The lid of a robot vacuum's dock closes an airtight bag chamber. This part is the lid's inner half: it bears the suction and carries the hinge. Datum: middle of the hinge axis; x to the right as one looks forward, y forward, z up.

- Chamber: mouth x -68 to 116, y 11 to 169. A rim 4 to 6 mm outside the mouth supports the lid at z -5. A foam seal 3.5 wide lies round the mouth.
- Suction: 27 kPa.
- Outer lid: bosses for 2.9 mm tapping screws end at z -2.6, at x ±104, y 31 and 143. Inside it reaches x ±126.7, y 176; its ceiling rises from z 2 at the edge to 4.7. Its back wall, whose inside is at y -6.2, is open below z 1.7 at |x| 14.4 to 50.6, for the knuckles.
- Hinge: 2.9 mm pins; fixed knuckles at |x| 15 to 24 and 41 to 50.
- Opening: 95°, then stopped by the chamber's back, y 5, z -10.5 to -5.
- Chamber's magnet: 6 x 3 mm at x -88, y 159, facing up at z -5.

Suction decides this part: 0.027 x 184 x 158 = 785 N presses it into the chamber. It spans about 166 mm between the rims, which gives a moment near 0.06 x 0.027 x 166² = 45 N mm per mm. A plain 2.4 mm plate would see 6 x 45 / 2.4² = 47 MPa, more than ABS bears.

So ribs 1.6 mm wide stand on the plate every 16 mm both ways. They fill the room under the dome to 0.3 mm, up to 7 mm high in the middle. Crossed ribs hardly resist twisting, so the moment rises to about 0.09 x 0.027 x 166² = 67 N mm per mm. Each rib with its strip of plate has a section modulus of 34 mm³ at the tip, which sees 67 x 16 / 34 = 32 MPa. ABS yields at 40 MPa or more, so it holds, but with little to spare.

The underside stays flat at z -5, for the seal and the rim. Two knuckles, 16.4 mm wide, fit between the fixed ones with 0.3 mm each side. Each has a heel reaching 8.3 mm behind the axis, which meets the chamber's back at 95°.

A pocket holds the mating magnet. Moulding needs only two small slides, for the hinge holes.

The part in FreeCAD (millimetres):

```python
"""Lid liner. Ribbed against the vacuum; it carries the seal, a magnet and two knuckles whose heels stop the lid.

Here the hinge axis lies at y 239, z 316, and x and y run opposite to the brief's: y to the back, x to the left as one looks forward."""

import math
import FreeCAD as App
import Part
from FreeCAD import Vector

DRAFT = 0.6  # on the ribs and the knuckles' upper sides; the plate's edge, the magnet's boss and the holes have none
CLEAR = 3.3
TOWER_W, TOWER_Y, TOWER_CORNER, TOWER_H = 261, (54, 249), 46, 323
HINGE = (239, 316)
HINGE_BORE = 3
KNUCKLE_X = (15, 24, 41, 50)
HEEL = (8.3, 4.27)
LINER_Z, LINER_PITCH, LID_MAGNET = (311, 313.4), 16, (88, 80)
LINER_SCREWS = [(104, 96), (-104, 96), (104, 208), (-104, 208)]


def tan(degrees):
    return math.tan(math.radians(degrees))


def prism(points, direction):
    return Part.Face(Part.makePolygon(points + points[:1])).extrude(direction)


def along_x(profile, x0, x1):
    """A profile of (y, z) extruded from x0 to x1."""
    return prism([Vector(x0, y, z) for y, z in profile], Vector(x1 - x0, 0, 0))


def along_y(profile, y0, y1):
    """A profile of (x, z) extruded from y0 to y1."""
    return prism([Vector(x, y0, z) for x, z in profile], Vector(0, y1 - y0, 0))


def drafted(a, b, z0, z1):
    """A section from a to b at z0, narrowing by the draft as it goes to z1."""
    d = (z1 - z0) * tan(DRAFT)
    return [(a, z0), (a + d, z1), (b - d, z1), (b, z0)]


def pins(points, d, z0, z1):
    return [Part.makeCylinder(d / 2, z1 - z0, Vector(px, py, z0)) for px, py in points]


def plan(z, inset=0, front=0):
    """The tower's rounded plan at z; front draws its face back and eases the two front corners."""
    x, r = TOWER_W / 2 - inset, TOWER_CORNER - inset
    y0, y1 = TOWER_Y[0] + inset + front, TOWER_Y[1] - inset
    rf = r + front / 2
    corners = [(x - rf, y0 + rf, rf, 270), (x - r, y1 - r, r, 0), (r - x, y1 - r, r, 90), (rf - x, y0 + rf, rf, 180)]
    arcs = [
        Part.Circle(Vector(cx, cy, z), Vector(0, 0, 1), radius).toShape(math.radians(a), math.radians(a + 90))
        for cx, cy, radius, a in corners
    ]
    edges = []
    for arc, following in zip(arcs, arcs[1:] + arcs[:1]):
        edges += [arc, Part.makeLine(arc.Vertexes[-1].Point, following.Vertexes[0].Point)]
    return Part.Wire(edges)


def lid_vault(drop=0):
    rows = [(318, 4.2, 5), (319.5, 10, 0), (TOWER_H - 2.3, 24, 0)]
    return Part.makeLoft([plan(z - drop, *sizes) for z, *sizes in rows], True, True)


y, z = HINGE
low, top = LINER_Z
x0, x1 = KNUCKLE_X[1] + 0.3, KNUCKLE_X[2] - 0.3

# Ribs, trimmed to the lid's vault
rib_top = TOWER_H - 2.6
lines = [along_y(drafted(x - 0.8, x + 0.8, top, rib_top), 50, 250) for x in range(-112, 113, LINER_PITCH)]
lines += [along_x(drafted(r - 0.8, r + 0.8, top, rib_top), -130, 130) for r in range(72, 233, LINER_PITCH)]
lines += [along_y(drafted(x - 0.9, x + 0.9, top, rib_top), 200, 250) for x in (x0 + 0.9, x1 - 0.9, -x0 - 0.9, -x1 + 0.9)]
ribs = lines[0].multiFuse(lines[1:]).removeSplitter()

room = Part.Face(plan(top, 4.2, 5)).extrude(Vector(0, 0, 317.7 - top)).fuse(lid_vault(0.3))
inner = Part.makeLoft([plan(top, 7, 3), plan(TOWER_H, 7 + (TOWER_H - top) * tan(DRAFT), 3)], True, True)
back = along_x(drafted(0, y - 4, top, TOWER_H), -140, 140)
ribs = ribs.common(room.common(inner).common(back))

# Plate and the magnet's boss
plate = Part.Face(plan(low, 4.2, 5)).extrude(Vector(0, 0, top - low))
plate = plate.common(Part.makeBox(280, y - 4, 20, Vector(-140, 0, 300)))
boss = pins([LID_MAGNET], 9.4, top, top + 2.2)

# Knuckles
knuckle = along_x([
    (y - 4.2, low), (y - 4, low), (y, z - HEEL[1]), (y + HEEL[0], z - HEEL[1]), (y + HEEL[0], top),
    (y + HEEL[0] - 0.1, z + 1.3), (y + 5.9, z + 1.3), (y + 5.5, z + 1.8), (y, z + 3.2), (y - 4.1, z + 3.2), (y - 4.2, top),
], 0, 60)
knuckle = knuckle.common(along_y(drafted(x0, x1, top, 320) + [(x1, low), (x0, low)], 220, 260))
knuckles = [knuckle, knuckle.mirror(Vector(0, 0, 0), Vector(1, 0, 0))]

liner = plate.multiFuse([ribs, *boss, *knuckles]).removeSplitter()

# Hinge bore, screw holes and the magnet's pocket
holes = [Part.makeCylinder(HINGE_BORE / 2, 140, Vector(-70, y, z), Vector(1, 0, 0))]
holes += pins(LINER_SCREWS, CLEAR, 300, 320) + pins([LID_MAGNET], 6.1, low, low + 3)
for hole in holes:
    liner = liner.cut(hole)

result = liner.removeSplitter()
Part.show(result)
```
